- Job: carries a carbide point in a lathe's tailstock or headstock and passes its load to the machine. Positions are from the rear face.
- Socket: Morse 5, Ø44.399 mm at 129.5 mm, 1:19.002 on the diameter.
- Point: sintered carbide, its root unground, Ø18 ± 0.1 mm and 12 mm long, with a 1 mm × 45° chamfer. The root's end lies at 172.4 mm. It is held permanently.
- Body and carbide form one 60° cone with its apex at 200 mm, within 0.01 mm run-out to the shank.
- Ahead of the socket: 50 mm across at most.
- Ejector: flat end, 20 to 28 mm across, striking the rear face.
- Loads at 192.2 mm: 8 kN thrust, 5 kN sideways, reversing when the centre turns.
- Shank at least 50 HRC.
- Coolant and grit.
- 3,000 a year.

The socket fixes the shank; what remains is to hold the carbide and survive the ejector.

- **Steel:** 100Cr6, turned from bar, hardened to about 60 HRC, silver brazed, then ground. Brazing takes 720 °C, which would soften the shank far below 50 HRC, so an induction coil heats the nose only. The nose does soften, but the work bears on the carbide.
- **Seat:** the unground root varies by 0.2 mm, so it is brazed, not pressed. The seat is Ø18.3 mm, leaving 0.1 to 0.2 mm a side. Its 1.3 mm × 45° corner meets the root's chamfer, centres it and keeps 0.15 mm under it. Radii of 0.5 mm ease the quench.
- **Nose:** the cone runs out to a sharp edge at the seat, so it is ground to size only after brazing.
- **Land:** Ø44.7 mm, parallel for 26 mm. The full section keeps bending at the gauge line to 5,000 × 62.7 / 8,590 = 36 MPa.
- **Tail:** Ø36 mm, at least 0.79 mm a side inside the taper's line, so bruises miss the socket.
- **Rear centre hole:** a 60° cone for grinding; a 120° countersink to Ø12.5 mm keeps the ejector off its rim.

CAD program (build123d, mm):

```python
"""Body."""

from math import radians, tan
from build123d import *

APEX_Z = 200  # from the rear face to the cone's apex
POINT_ANGLE = 60  # fits centre holes to DIN 332
POINT_D = 0.6  # flat on the sharp point, the least that the grinder leaves
LAND_D = 44.7
GAUGE_D = 44.399
GAUGE_Z = 129.5
TAPER = 1 / 19.002  # on the diameter
TAIL_D = 36
TAIL_L = 6.5
TAIL_EDGE_R = 2.5
SHOULDER_L = 1.5
SHOULDER_R = 0.8
PILOT_D = 4
PILOT_DEPTH = 9
CENTRE_D = 8.5
GUARD_D = 12.5
GUARD_ANGLE = 120
DRILL_ANGLE = 118
TIP_D = 18
ROOT_L = 12
ROOT_CHAMFER = 1
SEAT_R = 0.5  # in the seat's corners, for the quench
BRAZE_GAP = 0.15  # at the seat's wall and floor; 0.1 to 0.2 round a root as sintered


def cone_length(d, angle=POINT_ANGLE):
    """From a cone's apex to where it is d across."""
    return d / 2 / tan(radians(angle / 2))


TAPER_Z = TAIL_L + SHOULDER_L
SMALL_D = GAUGE_D - (GAUGE_Z - TAPER_Z) * TAPER
LAND_Z = GAUGE_Z + (LAND_D - GAUGE_D) / TAPER
NOSE_Z = APEX_Z - cone_length(LAND_D)
LENGTH = APEX_Z - cone_length(POINT_D)
TIP_L = ROOT_L + cone_length(TIP_D - POINT_D)
TIP_Z = LENGTH - TIP_L
SEAT_D = TIP_D + 2 * BRAZE_GAP
SEAT_CHAMFER = ROOT_CHAMFER + 2 * BRAZE_GAP
MOUTH_Z = APEX_Z - cone_length(SEAT_D)
FLOOR_Z = TIP_Z - BRAZE_GAP
CENTRE_Z = cone_length(GUARD_D - CENTRE_D, GUARD_ANGLE)
PILOT_Z = CENTRE_Z + cone_length(CENTRE_D - PILOT_D)

with BuildPart() as body:
    # Tail, shoulder, Morse taper, land, and the nose, which runs flush into the tip
    with BuildSketch(Plane.XZ):
        Polygon((0, 0), (TAIL_D / 2, 0), (TAIL_D / 2, TAIL_L), (SMALL_D / 2, TAPER_Z),
                (LAND_D / 2, LAND_Z), (LAND_D / 2, NOSE_Z), (SEAT_D / 2, MOUTH_Z), (0, MOUTH_Z), align=None)
        fillet(vertices().sort_by_distance((TAIL_D / 2, 0))[0], TAIL_EDGE_R)
        fillet(vertices().sort_by_distance((TAIL_D / 2, TAIL_L))[0], SHOULDER_R)
    revolve(axis=Axis.Z)

    # Blind seat: its conical corner centres the tip's root and stops it one braze gap above the floor
    with BuildSketch(Plane.XZ):
        Polygon((0, FLOOR_Z), (SEAT_D / 2 - SEAT_CHAMFER, FLOOR_Z), (SEAT_D / 2, FLOOR_Z + SEAT_CHAMFER),
                (SEAT_D / 2, MOUTH_Z), (0, MOUTH_Z), align=None)
        fillet(vertices().sort_by_distance((SEAT_D / 2, FLOOR_Z))[:2], SEAT_R)
    revolve(axis=Axis.Z, mode=Mode.SUBTRACT)

    # Rear centre hole
    with BuildSketch(Plane.XZ):
        Polygon((0, 0), (GUARD_D / 2, 0), (CENTRE_D / 2, CENTRE_Z), (PILOT_D / 2, PILOT_Z),
                (PILOT_D / 2, PILOT_DEPTH), (0, PILOT_DEPTH + cone_length(PILOT_D, DRILL_ANGLE)), align=None)
    revolve(axis=Axis.Z, mode=Mode.SUBTRACT)

result = body.part
```
